- Roof of a small camera quadcopter's fuselage, over its electronics; 50,000 a year.
- Datum, mm: x from the mid-plane, y aft (tail wall at 71.5), z from the ground.
- Hull rim: z 51.4.
- Arm links' ears, tops at z 56.6: 1.7 mm screws rise through them at (±27.8, −24.6) and (±17.3, 45.7); 2.2 mm pegs, 2 high, at (±17.3, 67.3). Their 4.4 mm necks cross the sides at y −44.5, −25.8, 46.7 and 67.3.
- Arm wires cross at y −35.4 and 57.
- GPS board: top z 67.8, screws (±11.5, −28), antenna to z 71.8. Compass: 10 × 6, y −54, top z 67.1.
- Nose seam: (±14.4, −61.5) to (±40, −44.3); its tongues have 2.1 mm holes at (±10.5, −58.8), z 65.1 to 66.4.
- Battery leaves astern: 27 wide to z 58.5, latches 35 wide to z 53.3.
- Battery's tunnel, inside: top z 59.8, last screws at y 22; this roof must hold down its free end at y 70.
- Hard landing: about 40 N sideways at a peg.
- Folded blades limit x to ±40 ahead, ±25 aft of y 30.
- Dry air must enter for cooling.

Everything this shell meets comes from below or through its rim, so I make it an ABS moulding that draws straight up and down. The wall is 1.0 mm to save weight. The crown is at z 74, which leaves at least 0.5 mm between the antenna and the inside of the roof.

Posts come down to z 56.6 on the links' ears. Four have 1.35 mm holes for the thread-forming screws, and two have 2.3 mm holes for the pegs. Each is tied to the side wall by a rib, because the landing load pushes it sideways. All are cored up to the skin against sink marks.

The necks, wires and battery pass through notches open at the rim, so none needs a slide. Cooling air enters by eleven slots, 1.1 × 2.6 mm, in the sloping back of a scoop. They are cut upright, along the draw.

Two 1.9 mm pins hold the nose's tongues. A shallow three-sided pocket places the compass.

The part in FreeCAD (millimetres):

```python
"""Top shell."""

import math
import FreeCAD as App
import Part
from FreeCAD import Vector

WALL, THIN = 1.2, 1.0
RIB = 0.9  # at its tip
DRAFT, RIB_DRAFT = 1.0, 0.6
GAP, LEAD_IN = 0.1, 0.3
PILOT = 1.35
PILOT_DEPTH = 5.0
BOSS = 3.8
SPLIT = 51.4
KNEE = 58.7
TAIL = 71.5
BACK = [
    (-64, 67.4, 14.5, 67.3, 17.0, 67.2, 27.9, 66.9, 28.3, 28.5),
    (-58, 67.9, 15.2, 67.8, 17.6, 67.5, 28.7, 67.1, 29.0, 29.2),
    (-51, 70.9, 16.1, 70.2, 18.3, 68.9, 29.6, 67.3, 29.9, 30.1),
    (-46, 72.3, 16.5, 71.4, 18.7, 69.7, 30.2, 67.4, 30.5, 30.7),
    (-35, 73.6, 16.9, 72.5, 19.1, 70.7, 31.5, 67.7, 31.9, 32.1),
    (-22, 74.0, 17.0, 72.9, 19.2, 71.1, 33.1, 68.0, 33.5, 33.7),
    (-16, 74.0, 17.0, 72.8, 19.2, 71.1, 33.6, 68.1, 34.2, 34.4),
    (-11, 73.9, 17.0, 72.7, 19.1, 71.1, 30.9, 68.4, 34.2, 35.0),
    (-6, 73.7, 17.0, 72.5, 18.9, 71.1, 26.7, 69.1, 31.0, 33.0),
    (-1, 73.5, 17.0, 72.4, 18.6, 71.1, 23.1, 69.6, 27.0, 29.0),
    (5, 73.3, 16.9, 72.2, 18.1, 71.2, 20.1, 70.0, 23.8, 25.2),
    (13, 72.9, 16.8, 71.9, 17.6, 71.2, 18.5, 69.9, 21.9, 22.6),
    (29, 71.9, 16.5, 70.9, 17.2, 70.2, 17.8, 69.1, 21.0, 21.2),
    (48, 70.3, 15.6, 69.4, 16.3, 68.7, 16.9, 67.7, 20.7, 20.9),
    (61, 68.9, 15.0, 68.1, 15.7, 67.4, 16.3, 66.5, 20.5, 20.7),
    (74, 67.0, 14.5, 66.2, 15.2, 65.5, 15.8, 64.7, 20.3, 20.5),
]
SECTIONS = 47
SEAM = [(14.4, -61.5), (40.0, -44.3)]  # between top shell and nose, in plan
SCOOP_X, SCOOP_Y, SCOOP_Z = 13.4, -51.2, 68.1
VENTS, VENT_PITCH, VENT_W, VENT_L = 11, 2.15, 1.1, 2.6
WIRE_NOTCH_W, WIRE_NOTCH_Z = 7.0, 57.4
NOSE_PIN = (10.5, -58.8)
NOSE_PIN_D = 2.0
NOSE_TONGUE_Z = 65.75
LUGS_Y = [-35.4, 57.0]
EARS_THROUGH = [(27.8, -24.6), (17.3, 45.7)]  # x and y on the left
EARS_PEG = [(17.3, 67.3)]
EAR_NECKS_Y = [-44.5, -25.8, 46.7, 67.3]
EAR_NECK = 4.4
EAR_TOP = 56.6
PEG_D = 2.2
SMALL_BOARD = 0.8
PACK_X = 13.5
PACK_TOP = 58.5
PACK_PLAY = 0.3
LATCH_X = 15.1
LATCH_T = 2.4
LATCH_TOP = 53.3
GPS_Y = -28.0
GPS_Z = 67.0
GPS_SCREW_X = 11.5
COMPASS_Y, COMPASS_Z, COMPASS_BOARD = -54.0, SCOOP_Z - THIN, (10.0, 6.0)  # under the scoop, over 20 mm from the nearest motor bridge


def lean(height, angle=DRAFT):
    return height * math.tan(math.radians(angle))


def ring(half):
    """A whole outline from its left half."""
    return [*half, *((-x, y) for x, y in reversed(half) if x)]


def outline(points):
    return Part.Face(Part.makePolygon([*points, points[0]]))


def oblong(x0, x1, y0, y1):
    return [(x0, y0), (x1, y0), (x1, y1), (x0, y1)]


def centred(w, h, at=(0, 0)):
    return oblong(at[0] - w / 2, at[0] + w / 2, at[1] - h / 2, at[1] + h / 2)


def frustum(low, z_low, high, z_high):
    """A solid with flat sides between two outlines that have parallel edges."""
    bottom = [Vector(x, y, z_low) for x, y in low]
    top = [Vector(x, y, z_high) for x, y in high]
    sides = [[bottom[i - 1], bottom[i], top[i], top[i - 1]] for i in range(len(low))]
    return Part.Solid(Part.Shell([outline(points) for points in (bottom, top, *sides)]))


def drafted(points, root, tip):
    """A feature that has the counterclockwise outline's size at its root and narrows toward its tip."""
    corners = [Vector(x, y, 0) for x, y in points]
    narrow = []
    for i, corner in enumerate(corners):
        u = (corner - corners[i - 1]).normalize()
        v = (corners[(i + 1) % len(corners)] - corner).normalize()
        moved = corner + Vector(-u.y - v.y, u.x + v.x, 0) * (lean(tip - root) / (1 + u.dot(v)))
        narrow.append((moved.x, moved.y))
    return frustum(points, root, narrow, tip)


def cones(spots, start, end, d_start, d_end):
    r_low, r_high = (d_start / 2, d_end / 2) if start < end else (d_end / 2, d_start / 2)
    return [Part.makeCone(r_low, r_high, abs(end - start), Vector(x, y, min(start, end))) for x, y in spots]


def bosses(spots, root, tip, d):
    """Round bosses, d across at the tip, with draft toward the root."""
    return cones(spots, root, tip, d + 2 * lean(abs(tip - root)), d)


def pilots(spots, mouth, end, d=PILOT):
    """Deep holes with their core pins' draft, d across in the middle of a screw's thread."""
    wide = d + lean(PILOT_DEPTH, RIB_DRAFT)
    return cones(spots, mouth, end, wide, wide - 2 * lean(abs(end - mouth), RIB_DRAFT))


def mouths(spots, at, d):
    """Lead-in chamfers on holes of d that open at a height, and run up from it."""
    return cones(spots, at, at + LEAD_IN + GAP, d + 2 * LEAD_IN, d - 2 * GAP)


def pegs(spots, root, tip, d):
    """Round pegs, d across behind the lead-in chamfer at their tip."""
    shoulder = tip - math.copysign(LEAD_IN, tip - root)
    return bosses(spots, root, shoulder, d) + cones(spots, shoulder, tip, d, d - 2 * LEAD_IN)


def rib(a, b, root, tip, width=RIB):
    """A rib from a to b that has its width at the tip."""
    start, along = Vector(*a, 0), Vector(b[0] - a[0], b[1] - a[1], 0)
    across = Vector(-along.y, along.x, 0).normalize()
    at_tip, at_root = width / 2, width / 2 + lean(abs(tip - root), RIB_DRAFT)
    profile = [start + across * s + Vector(0, 0, z) for s, z in ((-at_tip, tip), (at_tip, tip), (at_root, root), (-at_root, root))]
    return outline(profile).extrude(along)


def row_at(rows, s):
    """The row at s, on curves through the given rows that never overshoot them."""
    k = max(0, min(sum(r[0] <= s for r in rows) - 1, len(rows) - 2))
    rate = lambda i: [(b - a) / (rows[i + 1][0] - rows[i][0]) for a, b in zip(rows[i], rows[i + 1])]
    slope = lambda i: [2 * p * q / (p + q) if p * q > 0 else 0 for p, q in zip(rate(max(i - 1, 0)), rate(min(i, len(rows) - 2)))]
    h = rows[k + 1][0] - rows[k][0]
    t = (s - rows[k][0]) / h
    return [(1 + 2 * t) * (1 - t) ** 2 * a + t * (1 - t) ** 2 * h * p + t * t * (3 - 2 * t) * b + t * t * (t - 1) * h * q for a, b, p, q in zip(rows[k], rows[k + 1], slope(k), slope(k + 1))]


def bezier(*poles):
    curve = Part.BezierCurve()
    curve.setPoles(list(poles))
    return curve.toShape()


def section(y, half, crown):
    """A closed section across the fuselage from the (x, z, blend) corners of its left half; crown: the height of its arched top."""
    corners = [*half, *((-x, z, blend) for x, z, blend in reversed(half))]
    points = [Vector(x, y, z) for x, z, _ in corners]
    n = len(points)

    def toward(i, j):
        way = points[j % n] - points[i]
        return points[i] + way * min(corners[i][2] / way.Length, 0.4)

    edges = []
    for i, (_, z, blend) in enumerate(corners):
        a, b = toward(i, i + 1), toward((i + 1) % n, i)
        if blend:
            edges.append(bezier(toward(i, i - 1), points[i], a))
        edges.append(bezier(a, Vector(0, y, 2 * crown - z), b) if i == n - 1 else Part.makeLine(a, b))
    return Part.Wire(edges)


def stations():
    return [BACK[0][0] + (BACK[-1][0] - BACK[0][0]) * k / (SECTIONS - 1) for k in range(SECTIONS)]


def steepness(y, column):
    return math.hypot(1, (row_at(BACK, y + 1)[column] - row_at(BACK, y - 1)[column]) / 2)


def rim(y):
    return row_at(BACK, y)[9]


def back_body(inset=0.0, past=0.0, front=0.0):
    """The upper fuselage, or what lies inset within it, reaching past the split by past and past the nose's seam by front."""
    wires, over = [], past + 1
    for y in stations():
        _, crown, xr, zr, xf, zf, xs, zs, knee, edge = row_at(BACK, y)
        upper, lower = 0.9 * inset * steepness(y, 6), inset * steepness(y, 9)
        half = [(xr - upper, zr - inset, 0.4), (xf - upper, zf - inset, 0.8), (xs - upper, zs - inset, 0.8), (knee - inset * steepness(y, 8), KNEE - inset / 5, 1.0),
                (edge - lower + over * (edge - knee) / (KNEE - SPLIT), SPLIT - over, 0)]
        wires.append(section(y, half, crown - inset))
    body = Part.makeLoft(wires, True, False, False, 8)
    plan = ring([*((x, y - front) for x, y in SEAM), (SEAM[1][0], TAIL - inset)])
    body = body.common(drafted(plan, SPLIT - 4, 80))
    body = body.cut(Part.makeBox(100, 150, 10, Vector(-50, -70, SPLIT - past - 10)))
    return body.cut(scoop(inset))


def scoop(more):
    """The air scoop behind the nose, larger by more."""
    floor = oblong(-SCOOP_X - 0.7 * more, SCOOP_X + 0.7 * more, -70, SCOOP_Y + 0.4 * more)
    mouth = oblong(-SCOOP_X - 2.2 - 0.7 * more, SCOOP_X + 2.2 + 0.7 * more, -70, SCOOP_Y + 5.2 + 0.4 * more)
    return frustum(floor, SCOOP_Z - more, mouth, SCOOP_Z + 6 - more)


def tied_posts(spots, root, tip, d):
    """Posts on the left, each tied to the side wall by a rib, which is wider where it fills a slit."""
    posts = bosses(spots, root, tip, d)
    for x, y in spots:
        gap = rim(y) - WALL - x - d / 2
        posts.append(rib((x, y), (rim(y) + 1, y), root, tip, RIB if gap > 1 else 2 * RIB))
    return posts


def back_notches():
    """The ways through the top shell's rim: four for the arms' wires, eight for the links' ears, and the battery's with its latches."""
    notches = []
    for side in (1, -1):
        for y in LUGS_Y:
            notches.append(drafted(centred(6, WIRE_NOTCH_W, at=(side * rim(y), y)), SPLIT - 1, WIRE_NOTCH_Z))
        for y in EAR_NECKS_Y:
            notches.append(drafted(centred(6, EAR_NECK + 0.7, at=(side * rim(y), y)), SPLIT - 1, EAR_TOP))
    notches.append(drafted(centred(2 * (PACK_X + PACK_PLAY) + 0.3, 6, at=(0, TAIL)), SPLIT - 1, PACK_TOP + PACK_PLAY))
    notches.append(drafted(centred(2 * (LATCH_X + LATCH_T) + 0.5, 5, at=(0, TAIL)), SPLIT - 1, LATCH_TOP + 0.4))
    return notches


gps_screws = [(GPS_SCREW_X, GPS_Y)]
w, l = (size / 2 + GAP for size in COMPASS_BOARD)

# The left half of the inside; its posts are cored up to the skin
posts = tied_posts(EARS_THROUGH, 70, EAR_TOP, BOSS - 0.3)
posts += tied_posts(EARS_PEG, 70, EAR_TOP, PEG_D + 2)
posts += bosses(gps_screws, 76, GPS_Z + SMALL_BOARD, BOSS)
holes = pilots(EARS_THROUGH, EAR_TOP, 70)
holes += pilots(EARS_PEG, EAR_TOP, 70, PEG_D + GAP)
holes += pilots(gps_screws, GPS_Z + SMALL_BOARD, 76)
holes += mouths(EARS_THROUGH, EAR_TOP, PILOT)
holes += mouths(EARS_PEG, EAR_TOP, PEG_D + GAP)

# Pins for the nose, a pocket for the compass, and ribs that hold the tunnel's end down
posts += pegs([NOSE_PIN], 70, NOSE_TONGUE_Z - WALL, NOSE_PIN_D - GAP)
pocket = ring([(w + RIB, COMPASS_Y - l - RIB), (w + RIB, COMPASS_Y + l - 1), (w, COMPASS_Y + l - 1), (w, COMPASS_Y - l)])
pocket = outline([Vector(x, y, COMPASS_Z - 1) for x, y in pocket]).extrude(Vector(0, 0, 70 - (COMPASS_Z - 1)))
rib_tip = PACK_TOP + PACK_PLAY + THIN + GAP
posts.append(rib((9, TAIL - 4), (9, TAIL), 70, rib_tip))
rib_end = Part.makeCone(RIB / 2, RIB / 2 + lean(70 - rib_tip, RIB_DRAFT), 70 - rib_tip, Vector(9, TAIL - 4, rib_tip), Vector(0, 0, 1), 180)
rib_end.rotate(Vector(9, TAIL - 4, 0), Vector(0, 0, 1), 180)  # the round end faces forward
posts.append(rib_end)

left = posts[0].multiFuse(posts[1:]).cut(holes)
right = left.mirror(Vector(0, 0, 0), Vector(1, 0, 0))
inside = pocket.multiFuse([left, right]).common(back_body(THIN / 2, 3))

shell = back_body().cut(back_body(THIN, 1, 1.5))
shell = shell.fuse(inside)
shell = shell.cut(back_notches())
vents = [Part.makeBox(VENT_W, VENT_L, 8, Vector((k - (VENTS - 1) / 2) * VENT_PITCH - VENT_W / 2, SCOOP_Y + 0.3, SCOOP_Z - 2)) for k in range(VENTS)]
shell = shell.cut(vents)

result = shell.removeSplitter()
Part.show(result)
```
